On each end of a stator stack, something must keep the coils off the steel where they turn round the teeth, and off the aluminium housing outside them. The stack has a 100 mm bore and twelve slots between 15 mm wide parallel teeth, from 53 to 71 mm radius with 3 mm mouths; coils are drawn in through the mouths, reach 71 mm radius and stand about 11 mm high where they turn. The housing's bore is 156 mm at its narrowest, a 98.2 mm rotor passes through the middle, the winding is class F and is impregnated with hot resin, and 6,000 pieces are needed a year.

The part sits against hot copper and goes through a resin bake, so it is moulded in PPS with 40% glass, which stays stiff and keeps its size at class F temperatures.

A 3 mm plate repeats the stack's slots and mouths, so the coils can still be drawn in. Its bore is 101 mm, 0.5 mm behind the stack's all round, which keeps it out of the rotor's way. Its outside is 154 mm, 1 mm clear of the housing.

A rim, 150 mm outside and 2 mm thick at its foot, rises 10 mm above the plate round the coil ends. It covers nearly their whole height; the last millimetre relies on the 7 mm of air to the housing. The rim tapers 1° on both sides, so the part leaves a simple mould that parts at its flat face.

The model, in CadQuery:

```python
"""Coil former. Insulates the end of the stack; its rim keeps the coil ends off the frame."""

import math
import cadquery as cq

FIN_DRAFT = 1
STATOR_BORE = 100
SLOTS, TOOTH_W, SLOT_MOUTH, SLOT_IN, SLOT_OUT, SLOT_R = 12, 15, 3, 53, 71, 1
HALF_SLOT = math.radians(180 / SLOTS)
FORMER_D, FORMER_BORE, FORMER_T, FORMER_H, FORMER_WALL, FORMER_RIM = 154, 101, 3, 13, 2, 150


def lean(depth, degrees):
    """What a diameter loses to draft over this depth."""
    return 2 * depth * math.tan(math.radians(degrees))


def slot_half(radius):
    """Half the width of a slot between parallel teeth, this far along its middle."""
    return (radius * math.sin(HALF_SLOT) - TOOTH_W / 2) / math.cos(HALF_SLOT)


def slot_cutter(depth):
    """The slot that lies on +x, with its mouth."""
    inner, outer = slot_half(SLOT_IN), slot_half(SLOT_OUT)
    mouth_start, mouth_end = STATOR_BORE / 2 - 1, SLOT_IN + SLOT_R
    mouth = (
        cq.Workplane("XY")
        .center((mouth_start + mouth_end) / 2, 0)
        .rect(mouth_end - mouth_start, SLOT_MOUTH)
        .extrude(depth)
    )
    return (
        cq.Workplane("XY")
        .polyline([(SLOT_IN, -inner), (SLOT_OUT, -outer), (SLOT_OUT, outer), (SLOT_IN, inner)])
        .close()
        .extrude(depth)
        .edges("|Z")
        .fillet(SLOT_R)
        .union(mouth)
    )


SLOT_START = 180 / SLOTS

draft, bore = lean(FORMER_H - FORMER_T, FIN_DRAFT), FORMER_RIM - 2 * FORMER_WALL

former = cq.Workplane("XY").circle(FORMER_D / 2).circle(FORMER_BORE / 2).extrude(FORMER_T)
slot = slot_cutter(FORMER_T)
for k in range(SLOTS):
    former = former.cut(slot.rotate((0, 0, 0), (0, 0, 1), SLOT_START + k * 360 / SLOTS))

rim = (
    cq.Workplane("XZ")
    .polyline([
        (bore / 2, FORMER_T),
        (FORMER_RIM / 2, FORMER_T),
        ((FORMER_RIM - draft) / 2, FORMER_H),
        ((bore + draft) / 2, FORMER_H),
    ])
    .close()
    .revolve(360, (0, 0, 0), (0, 1, 0))
)

result = former.union(rim)
```
